This is the fixed axle for a track roller. Four of them carry the sideways-moving cylinder unit of a hand-pumped press, so 800 are needed a year.

All distances run outward from the upright side face of the cast iron yoke that holds the axle:

- The yoke has an M16 hole with 23 mm of full thread.
- The roller is 49 mm long and needs 1 mm of end play between the yoke and whatever retains it. Its outer end has a 20.5 mm bore.
- A needle bearing HK2030 sits in the roller from 12.5 to 42.5 mm. It has no inner ring: its needles run straight on the axle, at 20 mm diameter.
- The rail's top is 20 mm below the axis, and nothing on the axle may touch it.

The load is at most 1.25 kN upward, centred at 27.5 mm. The axle stands still while the roller turns slowly by hand. Dust is usual, and grease is brushed on monthly.

Because the needles have no inner ring, the axle is itself a bearing track and must be about as hard as one. I use 16MnCr5, case-hardened 0.8 mm deep to 60 HRC and ground to 19.99 mm. The core stays tough for bending, and the thread is left soft.

- **Journal:** 50 mm long, which gives the 49 mm roller its 1 mm of end play.
- **Shoulder:** the step from 20 to 16 mm pulls up against the yoke and sets the axle square.
- **Thread:** M16, ending 20 mm inside the yoke, so it can't bottom in 23 mm of thread. A 13 mm relief, 4 mm long, lets the shoulder seat fully. This is the weakest section. At its inner end, 27.5 + 4 = 31.5 mm from the load, and with no help counted from the shoulder, it bears 1250 x 31.5/(π x 13³/32) = 183 MPa in bending.
- **Head:** a hexagon 22 mm across flats and 6 mm thick. It overlaps the roller's 20.5 mm bore, and its corners stay 7 mm above the rail. Turning from 22 mm hexagon bar takes little off the journal.

The model, in CadQuery:

```python
"""Roller bolt."""

from math import radians, sqrt, tan
import cadquery as cq

M16 = (16, 2)
ROLLER_L = 49
ROLLER_END = 20
ROLLER_HEAD = (22, 6)
BEARING_BORE = 20


def hexagon(af, z, height):
    """A hexagon with its corners turned off at 30 degrees on top."""
    corner = af / sqrt(3)
    bevel = (corner - af / 2) * tan(radians(30))
    turned = (
        cq.Workplane("XZ")
        .polyline([(0, z), (corner, z), (corner, z + height - bevel), (af / 2, z + height), (0, z + height)])
        .close()
        .revolve(360, (0, 0), (0, 1))
    )
    prism = cq.Workplane("XY").workplane(offset=z).polygon(6, 2 * (af - 0.01) / sqrt(3)).extrude(height)
    return turned.intersect(prism)


stock = 0

af, height = ROLLER_HEAD
bolt = (
    cq.Workplane("XY")
    .workplane(offset=-ROLLER_END)
    .circle(M16[0] / 2)
    .extrude(ROLLER_END - 4)
    .faces("<Z")
    .edges()
    .chamfer(1.5)
    .faces(">Z")
    .workplane()
    .circle((M16[0] - 3) / 2)
    .extrude(4)
    .faces(">Z")
    .workplane()
    .circle((BEARING_BORE - 0.01 + 2 * stock) / 2)
    .extrude(ROLLER_L + 1)
    .union(hexagon(af, ROLLER_L + 1, height))
)

result = bolt
```
